- Weather cover for the gearmotor that turns a robot's tool turret.
- Datum: rear face of the gearbox, measured back along the motor's axis.
- The motor is 32 mm across and lies from 9 to 101 mm. It is held at the gearbox end and needs no support here.
- From 0 to 9 mm the motor's mount has a 33.7 mm round tail, with an M4 thread across it at 4.5 mm.
- A cap closes the far end. Its 33.7 mm spigot lies from 104 to 114 mm, with an M4 thread across it at 109 mm.
- The motor is plugged in through the far end before the cap goes on.
- A plate turns 33 mm above the axis, with screw heads 3.3 mm deep under it.
- No load but knocks. Rain.
- Sixty a year.

Since the motor hangs on the gearbox, this part only keeps water and knocks off it. A length of 40 × 3 mm 6061-T6 tube is enough: sawn to 114 mm, faced, cross-drilled and anodised black. A bent sheet box would need a seam and more screws.

The 34 mm bore is left as the tube comes, provided that it passes over both 33.7 mm spigots. At its nominal size it has 0.3 mm to spare there and leaves 1 mm round the motor. The tolerances on a stock tube's diameter and wall can use up that 0.3 mm, so a tight length is bored to 34 mm for 12 mm at each end. With a 20 mm outer radius, the can stays 13 mm below the plate that turns above it, and about 10 mm below its screw heads.

At each end a 4.5 mm hole goes right through both walls, at 4.5 and 109 mm from the gearbox. Two M4 screws hold the can to the mount and two more hold the cap. The cap comes off by itself, so the plug can be reached while the can stays in place.

The tube alone doesn't keep rain out: it can creep in through the 0.15 mm gap round each spigot, and under the flat screw heads, which don't close their holes on a round tube. Both spigots and all four screw heads are therefore bedded in non-setting polyurethane jointing compound, which is renewed at the cap whenever that comes off. Silicone sealant won't do: its vapour, shut in with the motor, would foul the brushes, and once set it would hold the cap fast.

CAD program (FreeCAD, mm):

```python
"""Motor can. z runs along the motor's axis towards the gearbox, whose rear face, the datum, is at z = -46."""

import FreeCAD as App
import Part
from FreeCAD import Vector

CLEAR = {2: 2.4, 2.5: 2.9, 3: 3.4, 4: 4.5, 5: 5.5, 6: 6.6, 8: 9}  # ISO 273, medium

HEAD_BACK = -46
ADAPTER_D = 34
ADAPTER_SCREW_X = (-41.5, -50.5)
CAN_D = 40
CAN_BACK = -160
CAN_CAP_SCREW_X = -155
FRONT = Vector(1, 0, 0)

length = HEAD_BACK - CAN_BACK
part = Part.makeCylinder(CAN_D / 2, length, Vector(0, 0, CAN_BACK))
bore = Part.makeCylinder(ADAPTER_D / 2, length + 2, Vector(0, 0, CAN_BACK - 1))
part = part.cut(bore)

for z in (ADAPTER_SCREW_X[1], CAN_CAP_SCREW_X):
    hole = Part.makeCylinder(CLEAR[4] / 2, CAN_D + 2, Vector(-CAN_D / 2 - 1, 0, z), FRONT)
    part = part.cut(hole)

result = part
Part.show(result)
```
